This part of a lawn mower encloses a 520 mm blade, carries a 12 kg engine, and opens into a rear duct 326 mm wide and a side outlet on the right; 50,000 a year must stand wet grass, stones and 70 N·m from each handle bracket. In mm from the blade axis (x forward, y left, z above ground, blade at 25), it takes the engine at z 110 on three M8 on a 203 circle, belt cover M6 (0, ±60), front axle M6 (365, ±128.5 and ±152.5) at z 31.5, hose port M12 (61, 167), and screws for fascia (342, ±65; 380, ±45), flap bracket (51, −173; 24, −179) and rear door (−291, ±45). Through both sides, at (x, z), go rear axle M6 (−271, 68; −243, 91), handle M8 (−314, 185; −272, 185), baffle screws (−322, 157; −244, 157) and a 6 mm shield rod (−280, 34.5). The rear drive shaft, in 24 mm sleeves at (−305, 95), also crosses both sides and goes in from below.

The enclosure has to dent rather than crack when a stone hits it, and 50,000 a year pay for a drawing tool. I draw it from 1.5 mm DC01 steel, pierce the holes afterwards so that they stay true, and powder-coat it.

The round wall is 268 mm in radius and steps out to 274 mm near the bottom, which leaves 12.5 mm beside the blade tips. The top lies at 150 mm, so the engine stands in a well 40 mm deep whose sloping sides open upward for the tool. At the rear the shell rises to 245 mm as a duct with upright sides, which take the handle brackets.

Two ribs in the front apron rise 10 mm above the rim and give the axle brackets level seats. A flat flange stiffens the lower edge, 5 mm below the blade. The side outlet is a window up to 181 mm long and 40 mm high.

CAD program (CadQuery, mm):

```python
"""Deck."""

from math import atan2, cos, degrees, radians, sin, sqrt, tan
import cadquery as cq


def polar(radius, angle, about=(0, 0)):
    return about[0] + radius * cos(radians(angle)), about[1] + radius * sin(radians(angle))


def both(half):
    """An outline, from its half on one side of the x axis."""
    return [*half, *((x, -y, *rest) for x, y, *rest in reversed(half) if y)]


M6_HOLE = 6.6
M8_HOLE = 9
SCREW_HOLE = 5.5
PILOT = 3.8
DECK_T, DECK_R, DECK_HALF, DECK_REAR = 1.5, 268, 200, -335
SKIRT, FLANGE, RIM_Z, SKIRT_Z = 6, 18, 21.5, 44
WALL_Z, SHOULDER_Z, DECK_Z, ENGINE_Z = 54, 118, 150, 110
TUNNEL_HALF, TUNNEL_Z = 163, 245
WELL = [(0, ENGINE_Z), (125, ENGINE_Z, 12), (261, 270), (0, 270)]
APRON = both([(170, 228), (225, 177, 30), (392, 177, 14)])  # under the fascia
RIB_Y, SEAT_Z = (104, 170), RIM_Z + 10  # two ribs in the apron, and their seats for the front brackets
BAFFLE_SCREWS = [(-322, 157), (-244, 157)]
SIDE_OPENING = [(-44, 62, 10), (148, 62, 5), (90, 102, 10), (-44, 102, 10)]
ENGINE_BOLTS = [polar(101.5, a) for a in (0, 120, 240)]  # engine flange: three M8 on a 203 circle
WASH_PORT = polar(178, 70)
COVER_BOLTS = both([(0, 60)])
MODULE, PINION_TEETH, RING_TEETH = 2, 15, 75
FRONT_R = 100
REAR_R = 140
FRONT_X = 325
REAR_X = -345
CRANK = MODULE * (RING_TEETH - PINION_TEETH) / 2
SWING = 48
STUB_AT = polar(CRANK, 180 - SWING)
FRONT_PIVOT, REAR_PIVOT = ((x - STUB_AT[0], r - STUB_AT[1]) for x, r in ((FRONT_X, FRONT_R), (REAR_X, REAR_R)))
FRONT_BRACKET_Y = 176.5
FRONT_BOLTS, REAR_BOLTS = (24, 48), [(34, -27), (62, -4)]  # inward from the front bracket's outer face; (x, z) from the rear pivot
FASCIA_SCREWS = both([(342, 65), (380, 45)])
FLAP_BOLTS = both([(180, 14)])
CHUTE_TURN = 12
BASE_SCREWS = both([(-291, 45)])
SHIELD_AT = (-280, 34.5)
BRACKET_BOLTS = [(-314, 185), (-272, 185)]

# The round of the deck runs into its straight sides through a hollow corner
CORNER_R = 60
CORNER_Y = DECK_HALF + CORNER_R
CORNER_X = -sqrt((DECK_R + CORNER_R) ** 2 - CORNER_Y ** 2)
CORNER_ANGLE = degrees(atan2(CORNER_Y, CORNER_X))


def sketch(corners):
    """A face through corners (x, y) or (x, y, radius)."""
    face = cq.Sketch().polygon([c[:2] for c in (*corners, corners[0])])
    for x, y, radius in (c for c in corners if any(c[2:])):
        face = face.reset().vertices(cq.selectors.NearestToPointSelector((x, y, 0))).fillet(radius)
    return face.reset()


def across(corners, start, end):
    """Extrudes a side view (x, z) from start to end along y."""
    return cq.Workplane("XZ", origin=(0, end, 0)).placeSketch(sketch(corners)).extrude(end - start)


def deck_plan(grow):
    radius, half, corner = DECK_R + grow, DECK_HALF + grow, CORNER_R - grow
    middle = (270 - CORNER_ANGLE) / 2
    return (
        cq.Workplane("XY", origin=(0, 0, 10))
        .moveTo(DECK_REAR - 120, -half)
        .lineTo(CORNER_X, -half)
        .threePointArc(polar(corner, middle, (CORNER_X, -CORNER_Y)), polar(radius, -CORNER_ANGLE))
        .threePointArc((radius, 0), polar(radius, CORNER_ANGLE))
        .threePointArc(polar(corner, -middle, (CORNER_X, CORNER_Y)), (CORNER_X, half))
        .lineTo(DECK_REAR - 120, half)
        .close()
    )


def fresh(body, *parts):
    """The edges of body that none of its parts had."""
    old = cq.Compound.makeCompound([e for part in parts for e in part.edges().vals()])
    return body.edges().filter(lambda e: old.distance(cq.Vertex.makeVertex(*e.positionAt(0.5).toTuple())) > 0.01)


rear = DECK_REAR - 15


def level(body, *zs):
    """The edges around the deck at the heights zs."""

    def chosen(edge):
        at = edge.positionAt(0.5)
        return any(abs(at.z - z) < 0.01 for z in zs) and at.x > rear + 1 and at.Length < 440

    return body.edges().filter(chosen)


# The bare deck: how far its plan grows at each height
shoulder = (DECK_Z - SHOULDER_Z) * tan(radians(62))
walls = [(SKIRT, 0), (SKIRT, SKIRT_Z), (0, WALL_Z), (0, SHOULDER_Z), (-shoulder, DECK_Z)]

hub = (
    cq.Workplane("XZ")
    .polyline([(0, 0), *((DECK_R + grow, z) for grow, z in walls), (0, DECK_Z)])
    .close()
    .revolve(2 * CORNER_ANGLE, (0, 0, 0), (0, 1, 0))
    .rotate((0, 0, 0), (0, 0, 1), -CORNER_ANGLE)
)
hollow = (
    cq.Workplane("XZ")
    .polyline([(0, 0), *((CORNER_R - grow, z) for grow, z in walls), (0, DECK_Z)])
    .close()
    .revolve(360, (0, 0, 0), (0, 1, 0))
)
web = (
    cq.Workplane("XY")
    .polyline([(0, 0), (CORNER_X, CORNER_Y), (CORNER_X, -CORNER_Y)])
    .close()
    .extrude(DECK_Z)
    .cut(hollow.translate((CORNER_X, CORNER_Y, 0)))
    .cut(hollow.translate((CORNER_X, -CORNER_Y, 0)))
)
tail = (
    cq.Workplane("YZ", origin=(rear, 0, 0))
    .polyline(
        [(DECK_HALF + grow, z) for grow, z in walls]
        + [(-DECK_HALF - grow, z) for grow, z in reversed(walls)]
    )
    .close()
    .extrude(CORNER_X - rear)
)
form = hub.union(web).union(tail)
form = level(form, SKIRT_Z, WALL_Z).fillet(10)
form = level(form, SHOULDER_Z, DECK_Z).fillet(25)

# Tunnel
tunnel = across(
    [(rear, 60), (rear, TUNNEL_Z), (-255, TUNNEL_Z, 60), (20, 130), (20, 60)], -TUNNEL_HALF, TUNNEL_HALF
)
tunnel = (
    tunnel.edges()
    .filter(lambda e: abs(e.positionAt(0.5).y) > 1 and e.positionAt(0.5).z > 160)
    .fillet(20)
)
joined = form.union(tunnel)
form = fresh(joined, form, tunnel).filter(lambda e: e.positionAt(0.5).x > rear + 1).fillet(12)

# Engine well
well = cq.Workplane("XZ").placeSketch(sketch(WELL)).revolve(360, (0, 0, 0), (0, 1, 0))
sunk = form.cut(well)
form = fresh(sunk, form, well).fillet(15)

# Ribs, with 12 degrees of draft and round outer corners
rib_r, rib_z, rib_top = 16, 10, 80
rib_x = 388 - rib_r
draw = (rib_top - rib_z) * tan(radians(12))
block = (
    cq.Workplane("YZ", origin=(180, 0, 0))
    .polyline([(RIB_Y[0], rib_z), (RIB_Y[1], rib_z), (RIB_Y[1] - draw, rib_top), (RIB_Y[0] + draw, rib_top)])
    .close()
    .extrude(rib_x - 180)
    .union(
        across(
            [(rib_x, rib_z), (388, rib_z), (388 - draw, rib_top), (rib_x, rib_top)],
            RIB_Y[0] + rib_r,
            RIB_Y[1] - rib_r,
        )
    )
)
for y, start in ((RIB_Y[0] + rib_r, -90), (RIB_Y[1] - rib_r, 0)):
    corner = cq.Solid.makeCone(
        rib_r, rib_r - draw, rib_top - rib_z, cq.Vector(0, 0, 0), cq.Vector(0, 0, 1), 90
    )
    block = block.union(cq.Workplane(obj=corner.moved(cq.Location((rib_x, y, rib_z), (0, 0, 1), start))))
under = across([(170, 0), (170, 80), (335, SEAT_Z, 40), (400, SEAT_Z), (400, 0)], 0, 200)
rib = block.intersect(under)
rib = (
    fresh(rib, block, under)
    .filter(lambda e: e.positionAt(0.5).z > RIM_Z and e.positionAt(0.5).x > 181)
    .fillet(6)
)
other_rib = rib.mirror("XZ")
ribbed = form.union(rib).union(other_rib)
form = fresh(ribbed, form, rib, other_rib).filter(lambda e: e.BoundingBox().zmax > RIM_Z - 1).fillet(10)

# Rim
form = form.union(
    cq.Workplane("XY", origin=(rear, 0, 0)).box(450 - rear, 900, RIM_Z, centered=(False, True, False))
)
form = level(form, RIM_Z).fillet(6)

# The inside of the drawn shell, before it is trimmed
shells = form.solids().shell(-DECK_T).shells().vals()
inside = cq.Solid.makeSolid(min(shells, key=lambda s: s.BoundingBox().DiagonalLength))

outline = (
    deck_plan(FLANGE)
    .extrude(290)
    .union(cq.Workplane("XY", origin=(0, 0, 10)).placeSketch(sketch(APRON)).extrude(290))
)
notch = (REAR_PIVOT[0] + 17, REAR_PIVOT[1] + 13)
rear_cut = across(
    [(-400, 0), (notch[0], 0), (*notch, 10), (DECK_REAR, notch[1]), (DECK_REAR, 300), (-400, 300)], -300, 300
)

front_bolts = both([(FRONT_PIVOT[0], FRONT_BRACKET_Y - y) for y in FRONT_BOLTS])
rear_bolts = [(REAR_PIVOT[0] + x, REAR_PIVOT[1] + z) for x, z in REAR_BOLTS]

deck_top_holes = (
    cq.Workplane("XY")
    .circle(70 / 2)
    .extrude(300)
    .pushPoints(ENGINE_BOLTS)
    .circle(M8_HOLE / 2)
    .extrude(300)
    .pushPoints([*COVER_BOLTS, *front_bolts])
    .circle(M6_HOLE / 2)
    .extrude(300)
    .pushPoints([WASH_PORT])
    .circle(12.5 / 2)
    .extrude(300)
    .pushPoints(FASCIA_SCREWS)
    .circle(SCREW_HOLE / 2)
    .extrude(300)
    .pushPoints([*BASE_SCREWS, *(polar(sqrt(x * x + y * y), degrees(atan2(y, x)) + CHUTE_TURN - 90) for x, y in FLAP_BOLTS)])
    .circle(PILOT / 2)
    .extrude(300)
)
deck_side_holes = (
    cq.Workplane("XZ", origin=(0, 300, 0))
    .pushPoints(BRACKET_BOLTS)
    .circle(M8_HOLE / 2)
    .extrude(600)
    .pushPoints([*rear_bolts, SHIELD_AT])
    .circle(M6_HOLE / 2)
    .extrude(600)
    .pushPoints(BAFFLE_SCREWS)
    .circle(PILOT / 2)
    .extrude(600)
)

result = (
    form.cut(cq.Workplane(obj=inside))
    .intersect(outline)
    .cut(rear_cut)
    .cut(across(SIDE_OPENING, -300, -200))
    .cut(deck_top_holes)
    .cut(deck_side_holes)
)
```
